- Axle for the idler wheel of a toothed-belt axis. Each machine has two such axes, so 400 a year.
- Z0 is the top of the steel plate that carries it. The plate is 6 thick with a reamed 6 mm hole, and nothing may stick out below it.
- The wheel turns on two 686 ball bearings (6 x 13 x 5) at Z1 to Z6 and Z14 to Z19. Wheel and outer rings must not rub on the plate.
- A carriage passes over at Z24.
- The belt pulls sideways with up to 300 N, centred at Z10, at 600 rpm.
- The wheel must stay on, and the bearings must be replaceable.

The pin is a cantilever: 300 N at 10 mm gives 3 N m at the plate, and a 6 mm diameter then sees 32 x 3,000 / (π x 6³) = 141 MPa. C45 steel takes that; the bearings fix the diameter, so the material has to do the work.

It is turned from bar. The foot is 6.03 mm, 0.03 mm tight in the plate, and 5.5 mm long, so it ends 0.5 mm inside. An 8 mm collar, 1 mm high, sits on the plate and stops the press stroke. It touches only the lower bearing's inner ring and keeps the wheel off the plate.

The bearing seat is 6.005 mm, a light fit that still lets the bearings be drawn off. Above them a groove, 5 mm in diameter and 0.8 mm wide, takes a retaining clip. The pin ends at Z21.5, 2.5 mm under the carriage. Both ends have 0.4 mm chamfers to start the press and the bearings, and the steel is blackened against rust.

The part in CadQuery (millimetres):

```python
"""Idler pin."""

import cadquery as cq


def both(offset, middle=0):
    return (middle - offset, middle + offset)


LEAD_IN = 0.4
WHEEL_Z = (1, 19)
IDLER_PIN_SEAT = 6.005
IDLER_PIN_PRESS = 6.03
IDLER_COLLAR_D = 8
IDLER_PIN_Z = (-5.5, 21.5)
CLIP_GROOVE_D, CLIP_GROOVE_Z = 5, both(0.4, WHEEL_Z[1] + 0.5)  # DIN 6799 size 5


def turned(corners):
    """A section through (diameter, z), revolved about z."""
    return (
        cq.Workplane("XZ")
        .polyline([(d / 2, z) for d, z in corners])
        .close()
        .revolve(360, (0, 0, 0), (0, 1, 0))
    )


d, (foot, end), (g0, g1), collar = IDLER_PIN_SEAT, IDLER_PIN_Z, CLIP_GROOVE_Z, WHEEL_Z[0]
pin = turned([(0, foot), (IDLER_PIN_PRESS, foot), (IDLER_PIN_PRESS, 0), (IDLER_COLLAR_D, 0), (IDLER_COLLAR_D, collar), (d, collar),
              (d, g0), (CLIP_GROOVE_D, g0), (CLIP_GROOVE_D, g1), (d, g1), (d, end), (0, end)])
pin = pin.faces("<Z or >Z").edges("%CIRCLE").chamfer(LEAD_IN)

result = pin
```
